Four SFP transceivers plug side by side into a metal cage on a circuit board. This part forms its roof, outer sides and rear. Sizes in mm: x from the middle, y back from the mouth, z up from the board.
- Port openings 14.0 wide at 14.25 pitch, z 0.5 to 9.45, 48.8 deep.
- Board holes 1.05 across: x ±28.5 at y 11.6, 21.6, 31.6, 41.6; and 4.8 either side of each port's middle at y 48.925. The board is 1.6 thick.
- Three partitions at x 0 and ±14.25 have tabs 2 x 0.25 that pass the roof at y 1.6, 11.6, 26.6, 41.6.
- The floor's clasps, 7 wide, rise outside the sides at y 16.6 and 26.6, with windows 3.4 wide from z 1.7 to 3.25.
- The board begins at y 7.5; ahead of it the cage rests on a sill at z 0.25.
- A transceiver may be pulled with 90 N; cooling air passes over the roof.
- Shielding, solderless; 60,000 a year.

With 14.0 mm openings at 14.25 mm pitch, a wall can only be 0.25 mm thick. Phosphor bronze of that gauge shields well and is springy enough for pins and barbs. A progressive die folds the cover from one blank, and it is nickel-plated.

Sixteen pins in the sides and rear hold it without solder. Each has an eye and is 1.24 mm wide for a 1.05 mm hole, so it squeezes as it enters.

Two barbs on each side lean outward at 12 degrees. The floor's clasps slide over them, and their free upper ends catch in the clasps' windows. The lower edges are cut away there to make room.

Over the first 7.5 mm the sides end at z 0.25, flush with the floor's underside, so both rest on the sill. The roof has slots for the partitions' tabs and 44 air holes of 1.5 mm. Three small tabs on each side also lean outward.

CAD program (FreeCAD, mm):

```python
"""Cage cover."""

from math import cos, radians, sin, tan
import FreeCAD as App
import Part
from FreeCAD import Vector

PITCH, PORT_H, PORT_L = 14.25, 8.95, 48.8
PORT_X = [(k - 1.5) * PITCH for k in range(4)]
DIVIDER_X = [-PITCH, 0, PITCH]
CAGE_T, CAGE_R, CAGE_X, LANCE_GAP = 0.25, 0.5, 2 * PITCH, 0.3
PORT_Z = 0.5
ROOF_Z = PORT_Z + PORT_H
ROOF_HOLE, ROOF_DX, ROOF_Y, ROOF_STEP = 1.5, 4, 43.5, 9
KEY_W = 2
KEY_Y = (1.6, 11.6, 26.6, 41.6)
SIDE_TAB_Y, SIDE_TAB_Z = (23.5, 32.5, 41.5), 6.3
CLASP_Y = (16.6, 26.6)
CLASP_W = 7
BARB_Z = 1.7
PIN_Y, REAR_PIN_DX = (11.6, 21.6, 31.6, 41.6), 4.8
PIN_W = 1.24
PIN_L = 3.05
BOARD_FRONT = 7.5


def aft_box(width, length, height, x=0, y=0, z=0):
    """A box centred on x that runs back from y and up from z."""
    return Part.makeBox(width, length, height, Vector(x - width / 2, y, z))


def press_pin():
    """Eye-of-the-needle pin, hanging from the board's top face."""
    y = -CAGE_T / 2
    half = [(0.4, 0.5), (0.4, -0.1), (PIN_W / 2, -0.6), (PIN_W / 2, -1.4), (0.2, -PIN_L)]
    points = [Vector(x, y, z) for x, z in half + [(-x, z) for x, z in reversed(half)]]
    blade = Part.Face(Part.makePolygon(points + points[:1])).extrude(Vector(0, CAGE_T, 0))

    r = 0.55 / 2
    top, bottom = -1.05 + 1.5 / 2 - r, -1.05 - 1.5 / 2 + r
    eye = Part.Wire([
        Part.Arc(Vector(r, y, top), Vector(0, y, top + r), Vector(-r, y, top)).toShape(),
        Part.LineSegment(Vector(-r, y, top), Vector(-r, y, bottom)).toShape(),
        Part.Arc(Vector(-r, y, bottom), Vector(0, y, bottom - r), Vector(r, y, bottom)).toShape(),
        Part.LineSegment(Vector(r, y, bottom), Vector(r, y, top)).toShape(),
    ])
    return blade.cut(Part.Face(eye).extrude(Vector(0, CAGE_T, 0)))


def lance(width, length, angle):
    """A tab that runs up from its root and leans toward +x, bent at the root."""
    a, t = radians(angle), CAGE_T / 2
    middle = CAGE_R + t
    bend_z = LANCE_GAP - middle * tan(a / 2)
    tip_x, tip_z = length * sin(a), LANCE_GAP + length * cos(a)

    def point(x, z):
        return Vector(x, -width / 2, z)

    def on_bend(radius, turn):
        return point(middle - radius * cos(turn), bend_z + radius * sin(turn))

    root_out, root_in = point(t, -0.2), point(-t, -0.2)
    bend_out, bend_in = point(t, bend_z), point(-t, bend_z)
    tip_in = point(tip_x - t * cos(a), tip_z + t * sin(a))
    tip_out = point(tip_x + t * cos(a), tip_z - t * sin(a))
    outline = [
        Part.LineSegment(root_in, bend_in),
        Part.Arc(bend_in, on_bend(middle + t, a / 2), on_bend(middle + t, a)),
        Part.LineSegment(on_bend(middle + t, a), tip_in),
        Part.LineSegment(tip_in, tip_out),
        Part.LineSegment(tip_out, on_bend(CAGE_R, a)),
        Part.Arc(on_bend(CAGE_R, a), on_bend(CAGE_R, a / 2), bend_out),
        Part.LineSegment(bend_out, root_out),
        Part.LineSegment(root_out, root_in),
    ]
    wire = Part.Wire([curve.toShape() for curve in outline])
    return Part.Face(wire).extrude(Vector(0, width, 0))


def lances(body, roots, width, length, angle):
    """Cuts tabs free in both of the cage's side walls; each runs up from its root (y, z) and leans outward."""
    window_w, window_h = width + 2 * LANCE_GAP, length + 2 * LANCE_GAP
    right_tab = lance(width, length, angle)
    left_tab = right_tab.mirror(Vector(0, 0, 0), Vector(1, 0, 0))
    openings, flaps = [], []
    for y, z in roots:
        for x, tab in ((CAGE_X, right_tab), (-CAGE_X, left_tab)):
            openings.append(aft_box(2 * CAGE_T, window_w, window_h, x=x, y=y - window_w / 2, z=z))
            flaps.append(tab.translated(Vector(x, y, z)))
    return body.cut(openings).multiFuse(flaps)


def roof_block(width, height, radius):
    """A block as long as the roof, rounded along both top sides."""
    block = aft_box(width, PORT_L - 0.8, height)
    edges = [
        e for e in block.Edges
        if e.CenterOfMass.z > height - 0.01 and abs(e.CenterOfMass.x) > 0.01
    ]
    return block.makeFillet(radius, edges)


def fold_block(width, length, height, radius):
    """A block at the rear end of the roof, rounded along its top rear edge."""
    block = aft_box(width, length, height, y=PORT_L - 2)
    edges = [
        e for e in block.Edges
        if e.CenterOfMass.z > height - 0.01 and e.CenterOfMass.y > PORT_L - 2 + length - 0.01
    ]
    return block.makeFillet(radius, edges)


rear, corner = PORT_L + CAGE_T / 2, CAGE_R + CAGE_T / 2

# roof and side walls
body = roof_block(2 * CAGE_X + CAGE_T, ROOF_Z + CAGE_T, CAGE_R + CAGE_T)
body = body.cut(roof_block(2 * CAGE_X - CAGE_T, ROOF_Z, CAGE_R))

# rear wall, folded down from the roof
fold_w = 2 * (CAGE_X - corner - LANCE_GAP)
fold = fold_block(fold_w, 2 + CAGE_T, ROOF_Z + CAGE_T, 1.5 * CAGE_R + CAGE_T)
fold = fold.cut(fold_block(fold_w, 2, ROOF_Z, 1.5 * CAGE_R))
rear_wall = aft_box(2 * CAGE_X - CAGE_T - 0.1, CAGE_T, ROOF_Z - 0.8, y=PORT_L)
parts = [fold, rear_wall]

# rear ends of the side walls, and the pins
pin = press_pin()
side_pin = pin.rotated(Vector(0, 0, 0), Vector(0, 0, 1), 90)
for x in (-CAGE_X, CAGE_X):
    parts.append(aft_box(CAGE_T, 1 + CAGE_T, ROOF_Z - 0.8, x=x, y=PORT_L - 1))
    for y in PIN_Y:
        parts.append(side_pin.translated(Vector(x, y, 0)))
for x in PORT_X:
    for dx in (-REAR_PIN_DX, REAR_PIN_DX):
        parts.append(pin.translated(Vector(x + dx, rear, 0)))
body = body.multiFuse(parts).removeSplitter()

# at the sill the walls end flush with the floor
body = body.cut(aft_box(3 * CAGE_X, BOARD_FRONT, PORT_Z - CAGE_T))
# room for the floor's clasps
clasp_w = CLASP_W + 0.4
body = body.cut([
    aft_box(3 * CAGE_X, clasp_w, PORT_Z + CAGE_R, y=y - clasp_w / 2)
    for y in CLASP_Y
])

body = lances(body, [(y, BARB_Z) for y in CLASP_Y], 3, 1.2, 12)
body = lances(body, [(y, SIDE_TAB_Z) for y in SIDE_TAB_Y], 1.6, 1.6, 15)

# roof holes and key slots
holes = [(x + dx, ROOF_Y - k * ROOF_STEP) for x in PORT_X for dx in (-ROOF_DX, ROOF_DX) for k in range(4)]
holes += [(x, ROOF_Y - (k + 0.5) * ROOF_STEP) for x in PORT_X for k in range(3)]
body = body.cut([Part.makeCylinder(ROOF_HOLE / 2, CAGE_T, Vector(x, y, ROOF_Z)) for x, y in holes])
key_l = KEY_W + 0.1
body = body.cut([
    aft_box(CAGE_T + 0.1, key_l, CAGE_T, x=x, y=y - key_l / 2, z=ROOF_Z)
    for x in DIVIDER_X for y in KEY_Y
])

result = body.removeSplitter()
Part.show(result)
```
